- Side wall of a small tipper bed; it must also stop the bed at 45 degrees, so that it falls back by its weight. 4,000 a year, left and right.
- Datum: bed hinge; f forward, h up, bed down.
- Floor: h ±1.25, with a tab 10 long at f 16.3 and a nut for an M3 screw at f 54.3. Its tail, wider than the bed, begins at f 2.05 and runs to 9.9 behind the hinge.
- Front wall: 2.5 thick, centred at f 62.55; tab 6.7 high at h 9.45.
- Walls at least 12 high above the floor.
- One ear of the servo, the plate that carries it and the lifting arm reach under the walls, close under the floor, from f 27.7 to 41.4. The servo's case stays between the walls.
- Cab: f 66.7.
- Fixed pillar: hexagon 5.5 across flats at f 0.4, h −19.15; one flat faces rearward, 30 degrees above level.
- The truck ends 14.5 behind the hinge.

The stop shapes this wall. A heel reaches back under the floor's tail, 14.5 mm behind the hinge, and its underside slopes down 15 degrees toward the tip. Tipped by 45 degrees, that slope lies parallel to the pillar's upper rear flat, and the heel's tip lands on it face to face instead of on a corner.

It is a flat part with slots, so it is laser-cut from 2.5 mm black acrylic, and one piece serves both sides. The wall stands 15.5 mm above the floor and ends 0.9 mm short of the cab. Below the floor it goes down 3 mm, which leaves material under the tab's slot. From f 26.8 to 44.6 a notch takes that lower edge away, up to the floor, to clear servo, plate and arm.

The slots have 0.25 mm of play, and a 3.2 mm hole takes the M3 screw.

The part in CadQuery (millimetres):

```python
"""Bed side, drawn flat: x runs rearward from the truck's wheel axle, y up from the ground; the hinge lies at (58.8, 52.25)."""

import math

import cadquery as cq

T = 2.5  # black cast acrylic; set to the measured sheet for each batch
PLAY = 0.25  # of a tab in its slot
TAB = 10
M3_HOLE = 3.2
M3_NUT_AF = 5.5
TAIL_Y = 73.3
PILLARS = [(-25.5, 42.6), (58.4, 33.1)]
HINGE_Y = 58.8
FLOOR_Z, FLOOR_Y0, FLOOR_Y1 = 51, -5, 68.7
HINGE_Z = FLOOR_Z + T / 2
BED_Y0, BED_Y1, BED_Z0, BED_Z1 = -7, 56.5, 48, 69
BED_NOTCH_Y0, BED_NOTCH_Y1 = 14.2, 32
BED_TAB_Y, BED_SCREW_Y = 42.5, 4.5
BED_WALL_TAB, BED_WALL_TAB_Z = 6.7, 61.7
TIP = 45  # here the heels of the bed sides meet the rear pillar; the arm gives 41 at most, and the bed falls back by its weight
PILLAR_FLAT = 30  # the pillar's upper rear flat looks so far above the level
HEEL_H, HEEL_R = 3, 0.5  # at its tip


def rounded(corners):
    """A plate whose outline is a polygon through (u, v, radius)."""
    shape = cq.Workplane("XY").polyline([c[:2] for c in corners]).close().extrude(T)
    for u, v, radius in corners:
        if radius:
            shape = shape.edges(cq.selectors.NearestToPointSelector((u, v, T / 2))).fillet(radius)
    return shape


def heel():
    """The corners of the bed side's heel, which reaches back under the floor."""
    hinge, pillar = cq.Vector(HINGE_Y, HINGE_Z), cq.Vector(*PILLARS[1])
    flat, sole = (cq.Vector(math.cos(angle), math.sin(angle))
                  for angle in (math.radians(PILLAR_FLAT), math.radians(PILLAR_FLAT + TIP)))
    reach = (pillar - hinge).dot(flat) + M3_NUT_AF / 2 + hinge.dot(sole)
    root_y, tip_z = (reach - BED_Z0 * sole.y) / sole.x, (reach - TAIL_Y * sole.x) / sole.y
    under_floor = FLOOR_Z - PLAY / 2
    return [(root_y, BED_Z0, 5), (TAIL_Y, tip_z, HEEL_R), (TAIL_Y, tip_z + HEEL_H, 1), (FLOOR_Y1 - 1, under_floor, 1), (BED_Y1, under_floor, PLAY)]


# the notch in the lower edge clears the arm, the cross plate and the servo's ear
plate = rounded([(BED_Y0, BED_Z0, 4), (BED_NOTCH_Y0, BED_Z0, 1), (BED_NOTCH_Y0, FLOOR_Z, 0), (BED_NOTCH_Y1, FLOOR_Z, 0),
                 (BED_NOTCH_Y1, BED_Z0, 1), *heel(), (BED_Y1, BED_Z1, 1), (BED_Y0, BED_Z1, 1)])

openings = (
    cq.Workplane("XY")
    .moveTo(BED_TAB_Y, HINGE_Z).rect(TAB + PLAY, T + PLAY)
    .moveTo(FLOOR_Y0 + T / 2, BED_WALL_TAB_Z).rect(T + PLAY, BED_WALL_TAB + PLAY)
    .moveTo(BED_SCREW_Y, HINGE_Z).circle(M3_HOLE / 2)
    .extrude(T)
)

result = plate.cut(openings)
```
